- Job: covers the right flank of a robot's base and its drive wheel.
- Datum: the floor under the middle of the drive axle; sizes run outboard, ahead or behind, and up.
- Wheel: 165 mm diameter, 45 wide, centred 205 outboard and 82.5 up; its hub reaches 230.5 outboard. It moves 9 mm up and 16 down.
- Fixing: M4 threads in the undersides of two plates: 86 up, 196 outboard, 112 ahead and behind; 233 up, 187 outboard, 133 ahead and 150 behind. Screws come from below.
- Neighbours: front cover out to 159; rear cover out to 110, whose top edge needs support; bumper end 156 ahead, top 79 up, sliding 10 back, or about 12.5 at one end when it rocks 2 degrees; a column, up to 318 wide and 236 deep, its middle 140 ahead at floor level and leaning back 5 degrees, whose waist band comes down through the base's top to 302 up.
- A scanner's slot, 266 to 302 up, stays open; its back wall starts 128 ahead on the centreline and sweeps back 31 degrees.
- An arched light, 7.2 mm wide, shows through the flank; its feet are 342 up, 61 ahead and 75 behind, and its legs run straight toward a point 424 up and 12 ahead, where a 36 mm radius along its middle line joins them.
- Stay within 300 outboard.
- Wiped daily, bumped by trolleys. 500 a year.

The tyre's outer face is 227.5 mm out and the base's own flank only 224, so the cover bulges over the wheel. The bulge reaches 258 mm, which leaves about 24 mm beside the hub, and a 25 mm blend runs it into the flank so that a cloth meets no corner.

A double-curved skin with lugs inside is a job for injection moulding: ABS, 3 mm thick, painted. Four lugs, 20 mm wide, reach inboard under the plates, each stiffened by a rib along both edges. They follow the mould's sideways pull. Their screw holes stand across it and are drilled. A root thicker than 60% of the wall, or 1.8 mm, would leave a sink mark on the painted outside. A lower lug runs about 45 mm from its screw to the wall. With 2.5 mm at the screw and a draft of 0.6 degrees a side, it would be over 3 mm thick there. So the lugs are 1.4 mm thick at the screw and have 0.25 degrees a side, which brings them to about 1.8 mm at the wall, and their edge ribs from 1.3 to about 1.7 mm. So slight a draft needs slots that are polished along the pull. A steel washer, 12 mm across and 1 mm thick, lies under each screw's head, between the edge ribs, and spreads its load over three times the area.

Two ribs reach past the rear seam and carry the rear cover's top edge. They have the same slight draft, and grow from 1.2 mm at the nose to about 1.8 mm where they run out into the wall. The skirt ends about 50 mm above the floor and steps up ahead of the wheel, about 4 mm clear of the bumper's end when that is pushed straight back, and about 1.5 mm when the bumper rocks. The light's slot is 7.4 mm wide.

The model, in build123d:

```python
"""Right cover."""

import math
from bisect import bisect
from collections import namedtuple
from functools import cache
from itertools import accumulate
from build123d import *

SIDES = (1, -1)  # the robot's left, then its right
WALL = 3
SEAM = 0.6
DRAFT = 1.5
CLEAR = {3: 3.4, 4: 4.5, 5: 5.5, 6: 6.6}  # ISO 273 clearance holes
LEAN, COLUMN_Y = 5, -140
COLUMN = Pos(0, COLUMN_Y, 0) * Rot(-LEAN, 0, 0)
COLUMN_HALF, COLUMN_DEEP, COLUMN_FULL = 159, 118, (3, 3)  # half width, half depth, and how full the section is in front and behind
BAND_TAPER = 0.8
SKIRT_Z, DECK_Z, CEILING_Z, SHOULDER_Z, HUMP_Z = 50, 266, 302, 270, 436
BASE_FOOT, BASE_SHOULDER, BASE_FULL = (224, -236, 262), (221, -234, 254), (3.4, 3.3)  # half width, front, rear
HUMP_FRONT = -150
POD = [(198, 138, 240), (225, 127, 232), (243, 114, 222), (254, 101, 213), (258, 90, 206)]  # distance out, half length, top
POD_BLEND = 25
SLOT_Y, SLOT_SWEEP, SLOT_CORNER = -128, 31, 6  # the slot's back wall is a vee behind the lidar
FRONT_HALF, REAR_HALF = 159, 110
SIDE_LIGHT, SIDE_LIGHT_R, SIDE_LIGHT_W = [(-61, 342), (-12, 424), (75, 342)], 36, 7
RAIL_TOP = 79
RAIL_END = (224, -156)
NOTCH_Z, NOTCH_Y = RAIL_TOP + 1.5, RAIL_END[1] + 12.5
PLATE_Z = 86
UPPER_Z = 233
LUG_T, LUG_W = 1.4, 20  # thickness at the screw, where a steel washer spreads the load
RIB_DRAFT = 0.25  # a side, in polished slots: it keeps the roots of lugs and ribs to about 60% of the wall, against sink marks
SIDE_LUGS_LOW, SIDE_LUGS_HIGH = [(196, -112), (196, 112)], [(187, -133), (187, 150)]


def sin(angle):
    return math.sin(math.radians(angle))


def cos(angle):
    return math.cos(math.radians(angle))


def tan(angle):
    return math.tan(math.radians(angle))


def brick(x, y, z):
    """A box between two values on each axis."""
    return Solid.make_box(x[1] - x[0], y[1] - y[0], z[1] - z[0], Plane((x[0], y[0], z[0])))


def rounded_wire(plane, width, height, radius, at=(0, 0)):
    with BuildSketch() as sketch:
        with Locations(at):
            SlotOverall(width, height) if 2 * radius >= height else RectangleRounded(width, height, radius)
    return plane * sketch.sketch.wire()


def lug(seat, way, length, side, reach, gusset=0):
    """A drafted lug whose screw stands at seat. It runs along way into the wall, lies above (side 1) or below the seat, and bears on its plate at reach. gusset: the angle at which a rib rises along each edge."""
    plane = Plane(seat, x_dir=Vector(0, 0, 1).cross(Vector(way)), z_dir=way)
    ends = []
    for d in (-8, length):
        half, face, back = LUG_W / 2 + d * tan(RIB_DRAFT if gusset else 1), side * (reach - d) * tan(RIB_DRAFT), side * (LUG_T + d * tan(RIB_DRAFT))
        inner, crest = LUG_W / 2 - 1.3 - d * tan(RIB_DRAFT), back + side * (d + 12) * tan(gusset)
        edge = [(half, face), (half, crest), (inner, crest), (inner, back)] if gusset else [(half, face), (half, back)]
        ends.append(plane * Wire.make_polygon([(x, y, d) for x, y in edge] + [(-x, y, d) for x, y in edge[::-1]]))
    return Solid.make_loft(ends, True)


def seam_rib(room, at, along, out, length, lap=(0, 0)):
    """A drafted rib that runs from a seam along the pull into its shell's wall. Its nose reaches back past the seam and carries the next shell's edge. lap: the reach and thickness of a strip that passes over the nose."""
    plane = Plane(at, x_dir=Vector(out).cross(Vector(along)), z_dir=along)
    wall = min(max(plane.to_local_coords(p).Y for p, _ in room.find_intersection_points(Axis(plane.from_local_coords((s, 0, 0)), out))) for s in SIDES)
    ends = [Wire.make_polygon([(-t, wall - deep, d), (t, wall - deep, d), (t, wall + 5, d), (-t, wall + 5, d)]) for d, t, deep in ((-7, 0.6, 9), (length, 0.6 + (length + 7) * tan(RIB_DRAFT), 14))]
    relief = Wire.make_polygon([(-3, wall + y, d) for y, d in ((-0.5 - lap[1], 1.5 + lap[0]), (-1.3 - lap[1], -8), (9, -8), (9, 1.5 + lap[0]))])
    return plane * (Solid.make_loft(ends, True) - Solid.extrude(Face(relief), (6, 0, 0)))


def holes(spots, d, plane=Plane.XY, depth=600):
    """Round holes through the piece in hand, square to a plane."""
    with Locations(*[plane.location * Pos(*p) for p in spots]):
        Cylinder(d / 2, depth, mode=Mode.SUBTRACT)


def bow(z, half, mid, tip, n, draft, count=16):
    """Half a level section, from side to side over its tip. n: 2 an ellipse, 3 full."""
    deep = tip - mid
    lean = tan(draft) * abs(deep)
    turns = [k * math.pi / 400 for k in range(401)]
    rise = [math.sin(a) ** (2 / n) if 0 < k < 400 else 0 for k, a in enumerate(turns)]
    fine = [Vector((half - lean * r) * math.copysign(abs(math.cos(a)) ** (2 / n), math.cos(a)), mid + deep * r, z) for a, r in zip(turns, rise)]
    run = [0, *accumulate((b - a).length for a, b in zip(fine, fine[1:]))]
    spots = [(bisect(run, s := run[-1] * k / count) - 1, s) for k in range(1, count)]
    points = [fine[0], *(fine[i] + (fine[i + 1] - fine[i]) * ((s - run[i]) / (run[i + 1] - run[i])) for i, s in spots), fine[-1]]
    ways = [Vector(-lean, way * deep, 0).normalized() * (run[-1] / count) for way in SIDES]
    return Edge.make_spline(points, ways, parameters=list(range(count + 1)), scale=False)


def section(z, half, front, mid, rear, full, draft=0.0):
    return Wire([bow(z, half, mid, tip, n, draft) for tip, n in zip((front, rear), full)])


def column_section(z, t):
    return section(z, COLUMN_HALF - t, t - COLUMN_DEEP, 0, COLUMN_DEEP - t, COLUMN_FULL, DRAFT)


@cache
def band(t):
    """The waist band tapers toward its floor, which is level."""
    tube = Solid.make_loft([column_section(270, t + 250 * tan(BAND_TAPER)), column_section(520, t)], True)
    return tube - COLUMN.inverse() * brick((-300, 300), (-400, 200), (100, CEILING_Z + t))


def slot(t):
    """The lidar slot: level, open to the front, with a vee for a back wall. Floor and ceiling open out to each side for draft."""
    tip, reach, middle = SLOT_Y + t / cos(SLOT_SWEEP), 400, (DECK_Z + CEILING_Z) / 2
    rows = [(x, tip + abs(x) * tan(SLOT_SWEEP), t + max(0, abs(x) - 150) * tan(1)) for x in range(-300, 301, 150)]
    return Solid.make_loft([rounded_wire(Plane.YZ.offset(x), reach, CEILING_Z - DECK_Z + 2 * flare, SLOT_CORNER + t, (rear - reach / 2, middle)) for x, rear, flare in rows], True)


def pod(t):
    """The bulge over the left wheel."""
    arches = []
    for x, half, top in POD:
        x, half, top = x - t * (x - POD[0][0]) / (POD[-1][0] - POD[0][0]), half - t, top - t
        points = [(x, -half - 2, 30), (x, -half - 1, 70), *[(x, -half * cos(a), top - half + half * sin(a)) for a in range(0, 181, 30)], (x, half + 1, 70), (x, half + 2, 30)]
        arches.append(Wire([Edge.make_spline(points), Edge.make_line(points[-1], points[0])]))
    return Solid.make_loft(arches)


@cache
def base_dome(t):
    """The tub and the hump behind the column, with the slot between them."""
    tub = [section(z, half - t, front + t, 0, rear - t, BASE_FULL) for z, (half, front, rear) in ((40, BASE_FOOT), (SHOULDER_Z, BASE_SHOULDER))]
    half, _, rear = BASE_SHOULDER
    hump = []
    for a in range(0, 85, 7):
        s, c, mid = sin(a), cos(a), -12 * (1 - cos(a))
        hump.append(section(SHOULDER_Z + (HUMP_Z - SHOULDER_Z - t) * s, (half - t) * c**0.3 * (1 - 0.02 * s), mid + (HUMP_FRONT + t) * (1 - s) ** 0.65, mid, mid + (rear - t) * c**1.15 * (1 - 0.03 * s), BASE_FULL))
    return (Solid.make_loft(tub, True) - slot(t)).fuse(Solid.make_loft(hump) - slot(t))


@cache
def side_skin(t):
    """The dome with the left pod blended into it."""
    skin, flank = base_dome(t).fuse(pod(t)), pod(t).faces().filter_by(GeomType.BSPLINE).sort_by(Axis.Z)[-1]
    root = [edge for edge in skin.edges() if (edge @ 0.5).X < POD[1][0] and (edge @ 0.5).Z > SKIRT_Z and flank.distance_to(edge @ 0.5) < 0.01]
    return skin.fillet(POD_BLEND + t, root)


def inboard(gap):
    """What lies inboard of the left cover: the base front's place ahead, the rear cover's behind."""
    step = [Wire.make_polygon([(x + gap, -400, -20), (x + gap, y, -20), (x + gap, y, z), (x + gap, -400, z)]) for x, y, z in ((REAR_HALF - 10, 65, 335), (FRONT_HALF, 60, 330))]
    return brick((-400, REAR_HALF + gap), (-400, 400), (-20, 600)).fuse(Solid.make_loft(step, True))


Moulding = namedtuple("Moulding", "body room fittings")


def shell(moulding):
    with BuildPart() as part:
        add(moulding.body)
        add(moulding.room, mode=Mode.SUBTRACT)
        if moulding.fittings:
            add(moulding.fittings)
    return part.part


def within(skin, solids):
    return [s for solid in solids for s in (solid & skin).solids()]


def side_light_outline(gap):
    with BuildLine() as arch:
        FilletPolyline(*SIDE_LIGHT, radius=SIDE_LIGHT_R)
    with BuildSketch(Plane.YZ.offset(150)) as outline:
        SlotArc(arch.wire(), SIDE_LIGHT_W + 2 * gap)
    return Solid.extrude(outline.sketch.face(), (90, 0, 0))


def under_skirt(lift=0.0):
    """All below the skirt's edge and the bumper's notch; both rise outward for draft."""
    with BuildPart() as zone:
        with BuildSketch(Plane.YZ.offset(90)):
            Polygon((-400, -10), (400, -10), (400, SKIRT_Z - 1 + lift), (NOTCH_Y + lift, SKIRT_Z - 1 + lift), (NOTCH_Y + lift, NOTCH_Z - 0.6 + lift), (-400, NOTCH_Z - 0.6 + lift), align=None)
            fillet(vertices().group_by(Axis.Y)[-1].sort_by(Axis.X)[-1], 7)
        extrude(amount=200, dir=(1, tan(0.7), tan(0.7)))
    return zone.part


@cache
def left_cover():
    with BuildPart() as body:
        add(side_skin(0))
        for zone in (inboard(SEAM / 2), under_skirt(), COLUMN * band(-SEAM), side_light_outline(0.2)):
            add(zone, mode=Mode.SUBTRACT)
    seats = [(x, y, z) for spots, z in ((SIDE_LUGS_LOW, PLATE_Z), (SIDE_LUGS_HIGH, UPPER_Z)) for x, y in spots]
    lugs = [lug(seat, (1, 0, 0), 60, -1, 6, gusset=14) for seat in seats]
    rests = [seam_rib(side_skin(WALL), (REAR_HALF, y, CEILING_Z), (1, 0, 0), (0, 0, 1), 70) for y in (80, 140)]  # under the rear cover's top
    return Moulding(body.part, side_skin(WALL), within(side_skin(WALL / 2), lugs + rests))


@cache
def make_left_cover():
    with BuildPart() as part:
        add(shell(left_cover()))
        holes(SIDE_LUGS_LOW, CLEAR[4], Plane.XY.offset(PLATE_Z), 10)
        holes(SIDE_LUGS_HIGH, CLEAR[4], Plane.XY.offset(UPPER_Z), 10)
    return part.part


with BuildPart() as part:
    add(mirror(make_left_cover(), Plane.YZ, mode=Mode.PRIVATE))

result = part.part
```
